- Holds the contacts in the back of a 230 V, 32 A charging socket and presses their rubber seal flat. V-0.
- Datum: socket axis on the face toward the seal; x right, y up; mm.
- Seal: 2 thick, to be pressed to 1.6. It spans about 46 × 41, from 22.8 below the socket axis to 18.3 above it.
- Socket: four bosses with 2.9 screws at (±21,±13.3) end at the datum face.
- Crimp barrels: 5.6 across at (0,0), (±16,0); 3.3 across at (±8,11.2). They reach 10.4 behind the face and need cover against touch and stray wires.
- Two thermistors, 3 × 10, must touch the barrels at (±16,0).
- Signal leads leave to left and right at the top and need anchoring with cable ties.
- Load: plugging in pushes the contacts back with up to 100 N.
- Room: 44 behind the face, of which the wires' loops need 30.
- Make 20,000 a year.

The main job is to press a soft seal evenly, so the plate must stay flat. It is 51 × 46 mm and 2.5 mm thick, with a frame of ribs 1.8 mm thick and 7 mm high behind it. PA6-GF30 V0 is stiff and flame retardant, and moulding forms plate, ribs and tubes together. The four screws share the push of the plug, about 100 / 4 = 25 N each, and the steady push of the seal, which is greater. Squeezed by a fifth, soft silicone pushes back with some 0.5 to 1 MPa. Over the 550 mm² or so where the socket and the contacts' collars back it, that is 275 to 550 N, or about 70 to 140 N per screw. Together this makes some 95 to 165 N each, which a 2.9 screw 7 mm deep in nylon can hold.

A guard tube surrounds each barrel. It ends 13.5 mm behind the face, 3.1 mm past the barrel, and leaves the wires their 30 mm. The bores are 0.4 mm wider than the barrels and open out toward the back.

Beside each of the two outer tubes is a pocket for a thermistor. A slot joins it to the tube, so the probe lies directly against the metal it measures.

The top rib runs on past the plate's edges as two horns. Their wider heads keep the cable ties from slipping off.

The model, in build123d:

```python
"""Retainer. z from the face that presses the wire seal; a guard tube covers each crimp, and holds a thermistor against those of L and N."""

import math
from build123d import *

DRAFT = 0.6
CLEAR_D = 3.2
ROOT_R = 0.8
POLES = {"L": (16, 0), "N": (-16, 0), "PE": (0, 0)}
PILOTS = {"CP": (-8, 11.2), "PP": (8, 11.2)}
POWER = dict(tube=13.8, pin=6, bore=5.7, relief=6.2, sleeve=8.4, collar=10.4, barrel=5.6, core=3.6, slit=0.8, root=7, cavity=8.9)
PILOT = dict(tube=9.3, pin=3, bore=2.7, sleeve=4.6, collar=6.8, barrel=3.3, core=1.2, slit=0.6, root=4, cavity=5.5)
RETAINER_T = 2.5
RIB_T = 1.8
RIB_H = 7
GUARD_L = 11
PROBE_D = 3
FRAME_W, FRAME_H, HORN_X, HORN_NECK, HORN_HEAD = 34, 42, 25.4, 3, 4.2  # a horn at each top corner takes a cable tie
PROBE_OFFSET = (POWER["barrel"] + PROBE_D) / 2
PROBES = [(x + math.copysign(PROBE_OFFSET, x), y) for x, y in (POLES["L"], POLES["N"])]
RETAINER_SCREWS = [(i * 21, j * 13.3) for i in (-1, 1) for j in (-1, 1)]
HORN_Y = (FRAME_H - RIB_T) / 2
CENTRE = [(0, 0)]
ON_BASE = (Align.CENTER, Align.CENTER, Align.MIN)
CUT = Mode.SUBTRACT


def slope(angle):
    return math.tan(math.radians(angle))


def down(z):
    """Sketch plane that looks toward the back of the case (its x is mirrored)."""
    return Plane((0, 0, z), (-1, 0, 0), (0, 0, -1))


def cone(d, z0, z1, places=CENTRE, draft=DRAFT, mode=Mode.ADD):
    """Round bosses or holes, d across at z0 and narrowing toward z1 (widening, if the draft is negative)."""
    length = abs(z1 - z0)
    with Locations(*[Pos(x, y, z0) * Rot(0 if z1 > z0 else 180, 0, 0) for x, y in places]):
        if draft:
            Cone(d / 2, d / 2 - length * slope(draft), length, align=ON_BASE, mode=mode)
        else:
            Cylinder(d / 2, length, align=ON_BASE, mode=mode)


def rod(d, z0, z1, places=CENTRE, mode=Mode.ADD):
    cone(d, z0, z1, places, 0, mode)


def boss(d, tip, foot, places, blend=ROOT_R):
    """Drafted bosses, d across at the tip and blended into the wall at their foot."""
    high = abs(tip - foot)
    r = d / 2 + (high - blend) * slope(DRAFT)
    with BuildPart(mode=Mode.PRIVATE) as one:
        with BuildSketch(Plane.XZ):
            with BuildLine():
                Polyline((r, blend), (d / 2, high), (0, high), (0, 0), (r + blend, 0))
                RadiusArc((r + blend, 0), (r, blend), blend)
            make_face()
        revolve()
    with Locations(*[Pos(x, y, foot) * Rot(0 if tip > foot else 180, 0, 0) for x, y in places]):
        add(one.part)


def blend_root(part, z, r=ROOT_R):
    """Rounds the inside corners that the last feature has made at height z."""
    fillet(part.edges(Select.LAST).filter_by_position(Axis.Z, z - 0.01, z + 0.01), r)


with BuildPart() as p:
    with BuildSketch():
        RectangleRounded(51, 46, 9)
    extrude(amount=-RETAINER_T)
    # Frame of ribs, which keeps the plate flat on the seal
    with BuildSketch(down(-RETAINER_T)):
        RectangleRounded(FRAME_W, FRAME_H, 3)
        with GridLocations(0, HORN_Y, 1, 2):
            RectangleRounded(FRAME_W - 2 * RIB_T, HORN_Y - RIB_T, 1.2, mode=CUT)
    extrude(amount=RIB_H, taper=DRAFT)
    blend_root(p, -RETAINER_T, RIB_T / 2)
    # The top rib runs on into two horns, whose heads keep the ties of the signal leads
    with BuildSketch(down(0)) as horns, Locations((0, HORN_Y)):
        span = 2 * HORN_X + HORN_NECK + RIB_T
        Rectangle(span, RIB_T + 0.3)
        with GridLocations(span, 0, 2, 1):
            Rectangle(RIB_T, HORN_HEAD)
        fillet(horns.vertices(), 0.45)
    extrude(amount=RETAINER_T + RIB_H, taper=DRAFT)
    boss(PROBE_D + 3.4, -GUARD_L - RETAINER_T, -RETAINER_T, PROBES)
    for size, places in ((POWER, POLES.values()), (PILOT, PILOTS.values())):
        boss(size["barrel"] + 3.8, -GUARD_L - RETAINER_T, -RETAINER_T, places)
        cone(size["barrel"] + 0.4, 0, -GUARD_L - RETAINER_T, places, -DRAFT, CUT)
    with BuildSketch(down(-RETAINER_T)), GridLocations(2 * POLES["L"][0] + PROBE_OFFSET, 0, 2, 1):
        SlotCenterToCenter(PROBE_OFFSET, PROBE_D + 0.1)
    extrude(amount=GUARD_L, taper=-DRAFT, mode=CUT)
    rod(CLEAR_D, -RETAINER_T, 0, RETAINER_SCREWS, CUT)

result = p.part
```
